A walking robot's thigh starts with a rigid arm that joins the hip drive to two length-adjusting rods. The rods lie further from the patient than the drive's output face does.

Measured from the hip axis and that output face:
- output: 100 mm flange, twelve M6 on a 72 circle, threads 14.5 deep, the first 15 degrees off level; a 20 mm spigot, 24 long;
- rods: 20 mm, 60 apart, 50 mm outboard; tops 156 below the axis, cross-drilled 4 mm at 163 and 180;
- hip housing: from 15 mm outboard, down to 92 below the axis; the link passes under it, and swings up into a notch in it when the thigh is raised;
- nothing may reach lower than 230, where the knee cover's top comes on the shortest thigh.

The drive turns it with up to 420 N m. A patient's foot, 210 mm inboard, loads it with 1,324 N. One piece should serve both legs; 80 a year.

A bending and a twist meet here. In the crank the foot load has a lever of about 250 mm: 331 N m on a 45 x 20 mm section, or 110 MPa. The drive's 420 N m bends the upright neck on its 45 mm depth, at 62 MPa, but mostly twists the sloping crank, at about 83 MPa of shear. Bending and twist together come to an equivalent stress of about 180 MPa there. 7075-T6 carries both with ample reserve, and milling hub, crank and rod block from one piece avoids a joint where the bending is highest.

The hub is 24 mm thick, so the M6 heads sink 0.5 mm below its face on the patient's side. The rod block is 28 x 90 mm and holds the rods 51 mm deep. The pins are 27 and 44 mm inside the mouth, where about a half and a seventh of the rods' bending is left. At the lower pin the foot load still makes about 100 MPa in each rod, and some 300 MPa at the edge of the pin's hole, which the hardened shafts bear. M3 set screws near the mouth take up the play. The block is alike front and rear, so the link fits either leg.

CAD program (CadQuery, mm):

```python
"""Thigh link. Hub, crank and the block for the rods in one piece; x = 0 is the face on the torque flange."""

import cadquery as cq

CLEAR = 6.6  # ISO 273 medium
SINK = 11  # counterbores for ISO 4762

OUT_PCD, OUT_COUNT, OUT_SCREW = 72, 12, 6
SENSOR_D = 100  # torque flange
CRANK = 50
LINK_W, LINK_T, LINK_END, HUB_CAP, SPIGOT = 45, 20, 150, 4, 20
ROD_D, ROD_Y, ROD_TOP, ROD_PINS, BLOCK_END, BLOCK_T = 20, (-30, 30), 156, (163, 180), 207, 28
BLOCK_W = 90
RECESS_DEPTH = 1.5

inner, outer = CRANK - BLOCK_T / 2, CRANK + LINK_T / 2

# Crank
link = (
    cq.Workplane("XZ")
    .polyline([
        (-LINK_T, 0), (-LINK_T, -108), (inner, -138), (inner, -LINK_END),
        (outer, -LINK_END), (outer, -126), (0, -96), (0, 0),
    ])
    .close()
    .extrude(LINK_W / 2, both=True)
)
for x, z, r in [(-LINK_T, -108, 31), (inner, -138, 11), (outer, -126, 26), (0, -96, 11)]:
    link = link.edges(cq.selectors.NearestToPointSelector((x, 0, z))).fillet(r)

# Hub
link = link.union(cq.Workplane("YZ", origin=(-LINK_T, 0, 0)).circle(SENSOR_D / 2).extrude(LINK_T))
link = (
    link.edges("|X")
    .filter(lambda e: -SENSOR_D / 2 + 0.01 < e.Center().z < -LINK_W / 2)
    .fillet(12)
)
link = link.union(
    cq.Workplane("YZ", origin=(-LINK_T - HUB_CAP, 0, 0)).circle((OUT_PCD + 16) / 2).extrude(HUB_CAP)
)

# Block for the rods
block = (
    cq.Workplane("YZ", origin=(inner, 0, 0))
    .center(0, -(BLOCK_END + LINK_END) / 2)
    .rect(BLOCK_W, BLOCK_END - LINK_END)
    .extrude(BLOCK_T)
    .edges("|X").edges("<Z").fillet(3)
    .edges("|X").edges(">Z").fillet(9)
)
link = link.union(block)

recess = (
    cq.Workplane("YZ", origin=(-LINK_T, 0, 0))
    .center(0, -74)
    .rect(34, 36)
    .extrude(RECESS_DEPTH)
    .edges("|X").fillet(5.5)
)
link = link.cut(recess)

# Spigot and hub screws, from the link's outer face
hub_face = cq.Plane(origin=(-LINK_T - HUB_CAP, 0, 0), xDir=(0, 1, 0), normal=(-1, 0, 0))
link = (
    link.copyWorkplane(cq.Workplane(hub_face))
    .pushPoints([(0, 0)])
    .hole(SPIGOT)
    .copyWorkplane(cq.Workplane(hub_face))
    .polarArray(OUT_PCD / 2, 180 / OUT_COUNT, 360, OUT_COUNT)
    .cboreHole(CLEAR, SINK, OUT_SCREW + 0.5)
)

# Rods, their pins and set screws
rods = (
    cq.Workplane("XY", origin=(0, 0, -BLOCK_END))
    .pushPoints([(CRANK, y) for y in ROD_Y])
    .circle(ROD_D / 2)
    .extrude(BLOCK_END - ROD_TOP + 2)
)
pins = (
    cq.Workplane("YZ", origin=(inner, 0, 0))
    .pushPoints([(y, -z) for y in ROD_Y for z in ROD_PINS])
    .circle(4 / 2)
    .extrude(BLOCK_T)
)
set_screws = (
    cq.Workplane("YZ", origin=(inner, 0, 0))
    .pushPoints([(y, 10 - BLOCK_END) for y in ROD_Y])
    .circle(3 / 2)
    .extrude(8)
)

result = link.cut(rods).cut(pins).cut(set_screws)
```
